We need the seal between the chassis tub and the lid of a robotic mower that owners hose down (IPX6). It stays shut for years outdoors and must still seal after the lid has been opened for repair.

It lies in a groove 3 mm deep and about 4.6 mm wide. The groove's inner edge follows this outline, mirrored about x = 0 (x, y, corner radius in mm): (128, −478, 20), (161, −448, 20), (161, −385, 60), (150, −300, 60), (150, 100, 30). The flat lid stops on the groove's walls. Sixteen screws outside the groove hold it, up to 150 mm apart, and the lid is a 3 mm plastic flange that bows easily. Yearly need: 60,000.

The lid is thin and its screws stand far apart, so the seal must be soft. I take silicone of 30 Shore A, which also keeps its spring outdoors.

The section is a plain rectangle, 2.8 wide and 4 high. The lid squeezes it to 3, a quarter of its height. Rubber keeps its volume, so it spreads to 2.8 × 4 / 3 = 3.7 mm. That still fits the 4.6 mm groove, and the lid can reach its stop.

The ring is moulded in one piece to the groove's own outline. Cord cut to length would need a joint, which is where a jet gets in, and it would pull out of the corners during assembly. A moulded ring drops in and stays there. Both faces are flat, so it can't be laid in upside down.

CAD program (build123d, mm):

```python
"""Main seal. A silicone ring of 30 Shore A, 4 high, that the lid squeezes to 3."""

import math
from build123d import *

DRAFT = 1.0
TUB_PLAN = [(128, -478, 20), (161, -448, 20), (161, -385, 60), (150, -300, 60), (150, 100, 30)]


def tan(degrees):
    return math.tan(math.radians(degrees))


def both_sides(half):
    """Places or corners on the +x side, and their mirror images."""
    return [*half, *((-p[0], *p[1:]) for p in reversed(half))]


def outline(corners, z=0, grow=0):
    """A closed wire through corners (x, y, radius), anticlockwise, grown outward by grow."""
    edges, turns = [], []
    for k, (x, y, *r) in enumerate(corners):
        here = Vector(x, y, z)
        before = (here - Vector(*corners[k - 1][:2], z)).normalized()
        after = (Vector(*corners[(k + 1) % len(corners)][:2], z) - here).normalized()
        out = Vector(before.Y + after.Y, -before.X - after.X) / (1 + before.dot(after))
        here += out * grow
        if r and r[0]:
            hand = math.copysign(1, before.cross(after).Z)
            radius, half = max(r[0] + hand * grow, 0.3), math.radians(before.get_angle(after)) / 2
            run = radius * math.tan(half)
            turns.append((here - before * run, here - out.normalized() * hand * radius * (1 / math.cos(half) - 1), here + after * run))
        else:
            turns.append((here,))
    for turn, following in zip(turns, turns[1:] + turns[:1]):
        if len(turn) == 3:
            edges.append(Edge.make_three_point_arc(*turn))
        edges.append(Edge.make_line(turn[-1], following[0]))
    return Wire(edges)


def prism(corners, z0, z1, grow=0, draft=DRAFT):
    """The outline at z0, drawn in by the draft toward z1."""
    if not draft:
        return Solid.extrude(Face(outline(corners, z0, grow)), (0, 0, z1 - z0))
    return Solid.make_loft([outline(corners, z0, grow), outline(corners, z1, grow - abs(z1 - z0) * tan(draft))], ruled=True)


with BuildPart() as part:
    add(prism(both_sides(TUB_PLAN), 0, 4, 3.7, 0))
    add(prism(both_sides(TUB_PLAN), 0, 4, 0.9, 0), mode=Mode.SUBTRACT)

result = part.part
```
